The control board of our gas regulator stands upright beside the valve, under a cover 26.9 mm wide inside. Design its support.

Datum: the body's top face at the valve's axis; x across, y towards the sensor, z up.

- Body: two M2.5 tapped holes at x ±10.2, y 20.
- Board: near face at y 15.5, on sleeves 2 mm long. Four M2.5 screws at x ±9, z 15 and 65, driven towards the valve with up to 20 N.
- Sensor retainer: hexagon, 13.9 mm across corners, at any angle, at y 20, 5.5 mm high, already fitted.
- Valve bonnet: radius 10.8 mm, up to z 16.8.
- Valve lock nut: underside at z 70.4. A spanner must reach it with board and support in place, because the valve is set while running.

It is dry under the cover, 5 to 50 °C. The order is 1,500 a year, without dedicated tooling.

Four board screws and two body screws at right angles ask for an angle. It is laser-cut from 2 mm S355 and folded once, so it needs no tool of its own. Zinc plating is enough in the dry cover.

The upright stands between y 11.5 and 13.5. That clears the bonnet by 0.7 mm and meets the board's sleeves. It is 26 mm wide, and at 69 mm high it ends 1.4 mm below the lock nut, out of the spanner's way.

The retainer's corners can reach 0.4 mm into the upright's plane. An arch 15 mm wide and 11 mm high therefore runs through upright and foot, and leaves two feet 5.5 mm wide with a 2.7 mm screw hole in each.

The legs beside the arch are the weakest section. Driving an upper board screw puts 20 N × 61 mm on them, about 165 MPa. In 1 mm sheet it would be four times that, and the legs would stay bent. The board's screws are tapped straight into the upright.

The part in FreeCAD (millimetres):

```python
"""Bracket. Axes as in the brief, but y = 0 is the upright's face towards the valve, 11.5 mm from the valve's axis.

SENSOR_Y and BRACKET_Y count from the body's middle, 6.5 mm from that axis towards the sensor;
DECK and BOARD_Z count from a level 30 mm below the body's top face."""

import math

import FreeCAD as App
import Part
from FreeCAD import Vector

DECK = 30
SMALL_TAP = (2.5, 0.45, 4.8, 6)
SENSOR_Y = 13.5
BRACKET_T, BRACKET_W, BRACKET_Y, FOOT_L, ARCH, ARCH_R = 2, 26, 5, 13, (15, 11), 3
BRACKET_H = 69  # it ends under the lock nut, so that the valve can be set while it runs
FOOT_SCREWS, SMALL_CLEAR = [(x, SENSOR_Y) for x in (-10.2, 10.2)], 2.7
BOARD_Z = 78
BOARD_HOLES = [(x, y) for x in (-9, 9) for y in (-33, 17)]

t = BRACKET_T


def point(y, z):
    """A point of the side profile."""
    return Vector(-BRACKET_W / 2, y, z)


def bend(r):
    """A quarter arc of the bend, from the foot to the upright."""
    c = 2 * t
    m = c - r * math.sqrt(0.5)
    return Part.Arc(point(c, c - r), point(m, m), point(c - r, c)).toShape()


profile = Part.Wire([
    Part.makeLine(point(2 * t, 0), point(FOOT_L, 0)),
    Part.makeLine(point(FOOT_L, 0), point(FOOT_L, t)),
    Part.makeLine(point(FOOT_L, t), point(2 * t, t)),
    bend(t),
    Part.makeLine(point(t, 2 * t), point(t, BRACKET_H)),
    Part.makeLine(point(t, BRACKET_H), point(0, BRACKET_H)),
    Part.makeLine(point(0, BRACKET_H), point(0, 2 * t)),
    bend(2 * t),
])
bracket = Part.Face(profile).extrude(Vector(BRACKET_W, 0, 0))

# an arch over sensor and retainer
arch = Part.makeBox(ARCH[0], FOOT_L + 2, 2 * ARCH[1], Vector(-ARCH[0] / 2, -1, -ARCH[1]))
arch = arch.makeFillet(ARCH_R, [e for e in arch.Edges if e.BoundBox.YLength > FOOT_L])

cuts = [arch]
for x, y in BOARD_HOLES:
    cuts.append(Part.makeCylinder(SMALL_TAP[0] / 2, t + 2, Vector(x, -1, BOARD_Z - DECK + y), Vector(0, 1, 0)))
for x, y in FOOT_SCREWS:
    cuts.append(Part.makeCylinder(SMALL_CLEAR / 2, t + 2, Vector(x, y - BRACKET_Y, -1)))

result = bracket.cut(cuts).removeSplitter()
Part.show(result)
```
